On top of a spraying drone's tank, this part carries two battery packs of 72 × 240 × 89 mm and 1.9 kg each, side by side, and 1,000 are needed a year. Taking the aircraft's centre as datum, with y rearward, the tank offers five M5 inserts with 13 mm faces, all at one height with 27 mm of free room beneath, at x ±66 mm with y −166 and 84 mm, and at x 0, y −20 mm; the packs centre on y −20 mm over a 6 mm rubber pad, and a plug holder 148 × 24 mm shares the two front screws. Two 25 mm straps at y −75 and 40 mm must loop under it and up close along the packs' sides, in a trough 208 mm wide, and climbs load the packs to 2.4 g in pesticide spray.

The five inserts lie in one plane, so a flat sheet does the job with no bends: 2 mm aluminium 5052, cut by laser and anodised against the spray. At 2.4 g the packs press with 3.8 × 9.81 × 2.4 = 90 N, shared between four corner inserts and one in the middle.

The plate is 152 mm wide and 280 mm long, enough for the packs and the plug holder ahead of them. It is 8 mm wider than the two packs. Where the straps pass, notches 27 mm wide and 4 mm deep bring its edge back to the packs' 144 mm, so the straps rise straight up their sides and cannot creep along the plate.

Twenty slanted slots of 54 × 9 mm take out about 50 g. They leave a solid strip down the middle for the centre screw. All five screw holes are 7 mm. The common 5.5 mm would leave an M5 screw only 0.25 mm each way. That is too little for a moulded tank: at a usual ±0.5%, the 250 mm between front and rear inserts varies by ±1.25 mm, and two such holes together take up only ±0.5 mm. Two holes of 7 mm take up ±2 mm. Large 15 mm washers go under the heads of the three screws behind the plug holder; a washer of 1.2 mm and a button head of 2.75 mm stand 4 mm high, so they stay 2 mm clear of the packs on their 6 mm pad.

At the front, the plug holder covers the plate's holes and needs no washers. Its designer is asked for 6 mm holes, which take up ±1 mm: the two front inserts, 132 mm apart, vary by ±0.66 mm, and 5.5 mm holes would again take up only ±0.5 mm.

CAD program (CadQuery, mm):

```python
"""Battery plate."""

import cadquery as cq

PLATE_HOLE = 7  # wide for M5, since the inserts' places vary in a moulded tank
PACK_SIZE = (72, 240, 89)
PACK_Y = -20
STRAP_Y = (-75, 40)
STRAP_W = 25
PLATE_T, PLATE_W, PLATE_Y = 2, 152, (-180, 100)
HOLDER_Y = -166
PLATE_SCREWS = [*[(x, y) for y in (HOLDER_Y, 84) for x in (-66, 66)], (0, PACK_Y)]


def make_battery_plate():
    plate = (
        cq.Workplane("XY", origin=(0, sum(PLATE_Y) / 2, 0))
        .box(PLATE_W, PLATE_Y[1] - PLATE_Y[0], PLATE_T, centered=(True, True, False))
        .edges("|Z")
        .fillet(6)
        .faces(">Z")
        .workplane(origin=(0, 0, 0))
        .pushPoints([(x * PLATE_W / 2, y) for x in (1, -1) for y in STRAP_Y])
        .rect(PLATE_W - 2 * PACK_SIZE[0], STRAP_W + 2)
        .cutThruAll()
    )
    for way in (1, -1):
        plate = (
            plate.faces(">Z")
            .workplane(origin=(0, 0, 0))
            .pushPoints([(way * 32, -130 + 22 * k) for k in range(10)])
            .slot2D(54, 9, way * 30)
            .cutThruAll()
        )
    return (
        plate.faces(">Z")
        .workplane(origin=(0, 0, 0))
        .pushPoints(PLATE_SCREWS)
        .hole(PLATE_HOLE)
    )


result = make_battery_plate()
```
